A NEMA 17 stepper has to hang, shaft up, behind the body of an upright slide and drive its screw by a toothed belt. We need the piece between motor and body, 200 a year.

Datum: the motor's axis and its mounting face. The body's flat rear lies 22 in front of the axis. It has 3.4 holes, reached from the front, at 25 to either side and 3 above the motor's face. The motor is 42.3 square with a 22 pilot and M3 threads on a 31 square. Its belt runs 21 above the mounting face and pulls forward with up to 60 N. The motor must move 1 mm back to tension the belt and 0.5 forward to release it.

A closed box surrounds all this. Its rear wall is 23 behind the axis, and its nearer side is 30 away.

The plate must hold the motor square and still let it slide, so the adjustment goes into slots in the plate and the joint to the body stays fixed. It is milled from 6061-T6, 57 × 44 × 6 mm, and stops 1 short of the box's rear wall and 1.5 short of its side.

The pilot's opening is 22.2 wide and lengthened by 1.5, so it guides the motor straight. Four 3.4 slots of the same travel take the motor's screws. Fully forward, the motor's case still clears the body by 22 − 21.15 − 0.5 = 0.35 mm.

Two M3 threads, 9.5 deep, enter the front edge at mid-thickness. The belt tips the plate about its upper front edge, which lies 15 below the belt and 3 above the screws: 60 × 15 / 3 = 300 N, or 150 N a screw. M3 carries that easily.

CAD program (CadQuery, mm):

```python
"""Z motor plate. The motor slides in its slots to tension the belt. Origin: on the motor's face."""

import math
import cadquery as cq

AXIS_H = 17
PULLEY_TEETH = 20
BELT_PITCH = 3
NEMA17 = dict(side=42.3, length=48, holes=31, pilot=22, boss=2, shaft=5, reach=24)
WEB_T = 6
Z_BELT_TEETH = 50
Z_MOTOR_PLATE = (57, 44, 6)
Z_MOTOR_SCREW_X = 25
Z_BELT_SLACK = (-1, 0.5)
PITCH = {3: 0.5, 4: 0.7, 5: 0.8, 6: 1, 8: 1.25}
CLEAR = {3: 3.4, 4: 4.5, 5: 5.5, 6: 6.6, 8: 9}
SIDES = (-1, 1)
SCREW_Y = WEB_T + AXIS_H
Z_MOTOR_Y = SCREW_Y - (Z_BELT_TEETH - PULLEY_TEETH) * BELT_PITCH / 2


def grid(across, along):
    """Four points on a rectangle about the origin."""
    return [(i * across / 2, j * along / 2) for i in SIDES for j in SIDES]


def drill_point(d):
    return d / 2 / math.tan(math.radians(59))


def tap(point, m, depth):
    """A blind thread, with the core drilled two pitches further."""
    core, end = m - PITCH[m], depth + 2 * PITCH[m]
    return (
        cq.Workplane("XY", origin=point)
        .polyline([
            (0, 0),
            (m / 2, 0),
            (m / 2, -depth),
            (core / 2, -depth),
            (core / 2, -end),
            (0, -end - drill_point(core)),
        ])
        .close()
        .revolve(360, (0, 0, 0), (0, 1, 0))
    )


(wide, deep, thick), (tight, slack) = Z_MOTOR_PLATE, Z_BELT_SLACK
travel, middle = slack - tight, (tight + slack) / 2
pilot = NEMA17["pilot"] + 0.2

plate = (
    cq.Workplane("XY")
    .moveTo(0, -Z_MOTOR_Y - deep / 2)
    .rect(wide, deep)
    .moveTo(0, middle)
    .slot2D(travel + pilot, pilot, 90)
    .pushPoints([(x, y + middle) for x, y in grid(NEMA17["holes"], NEMA17["holes"])])
    .slot2D(travel + CLEAR[3], CLEAR[3], 90)
    .extrude(thick)
)
for s in SIDES:
    plate = plate.cut(tap((s * Z_MOTOR_SCREW_X, -Z_MOTOR_Y, thick / 2), 3, 9.5))

result = plate
```
